Two joints in the case of a small splash-proof servo each need a seal, 60,000 seals a year. Each lies in a rebate 22.1 x 11.4 mm and 0.75 deep, and the mating cover presses on it with a spigot 0.25 mm high, only 0.38 to 0.43 wide along its straight sides, until the case faces meet. Screws in 1.3 mm holes pass through the rebate's corners, at ±10.4 and ±5.05 mm from its centre, with no seals of their own; the case can reach 70 °C beside the motor.

The closed joint leaves 0.75 - 0.25 = 0.5 mm for the seal. I make it 0.7 mm thick, so it is squeezed by 29% wherever the faces meet, whatever the screws' torque.

Rubber keeps its volume and needs somewhere to go. The band is 0.55 mm wide, wider than the spigot along the sides, and its inner edge is free to bulge into the case.

At each corner the band turns inward and passes the screw at 0.75 mm from its axis, 0.1 clear of the hole. Water that follows a screw thus stays outside the seal. The outline is 0.02 mm smaller than the rebate on each side, so it drops in without stretching.

I choose silicone, which is soft enough for light screws and bears the heat. It is pressed in a flat mould, with the parting at an edge, away from both sealing faces.

The part in CadQuery (millimetres):

```python
"""Gasket."""

import cadquery as cq

SCREW_X, SCREW_Y = 10.4, 5.05
SCREW_PLACES = [(sx * SCREW_X, sy * SCREW_Y) for sx in (-1, 1) for sy in (-1, 1)]
SCREW_HOLE = 1.3
SPIGOT_PLAY = 0.02
SPIGOT_BYPASS = 0.75
SPIGOT_BEND = 0.4
GASKET_WIDE = 0.55
GASKET_THICK = 0.7
REBATE_X = SCREW_X + SCREW_HOLE / 2
REBATE_Y = SCREW_Y + SCREW_HOLE / 2


def past_screws(half_long, half_wide, bypass, bend=0.0):
    """A rectangular plate that passes inside the four screws, at the distance bypass from their axes."""
    corners = (
        cq.Workplane("XY")
        .pushPoints([(x + bypass * x / SCREW_X, y + bypass * y / SCREW_Y) for x, y in SCREW_PLACES])
        .rect(4 * bypass, 4 * bypass)
        .extrude(GASKET_THICK)
        .edges("|Z")
        .fillet(bypass)
    )
    plate = cq.Workplane("XY").rect(2 * half_long, 2 * half_wide).extrude(GASKET_THICK).cut(corners)
    if bend:
        plate = plate.edges("|Z and (<X or >X or <Y or >Y)").fillet(bend)
    return plate


def spigot_outline():
    return past_screws(REBATE_X - SPIGOT_PLAY, REBATE_Y - SPIGOT_PLAY, SPIGOT_BYPASS, SPIGOT_BEND)


def gasket_opening():
    inset = SPIGOT_PLAY + GASKET_WIDE
    return past_screws(REBATE_X - inset, REBATE_Y - inset, SPIGOT_BYPASS + GASKET_WIDE)


def make_gasket():  # drawn at its free thickness
    return spigot_outline().cut(gasket_opening())


result = make_gasket()
```
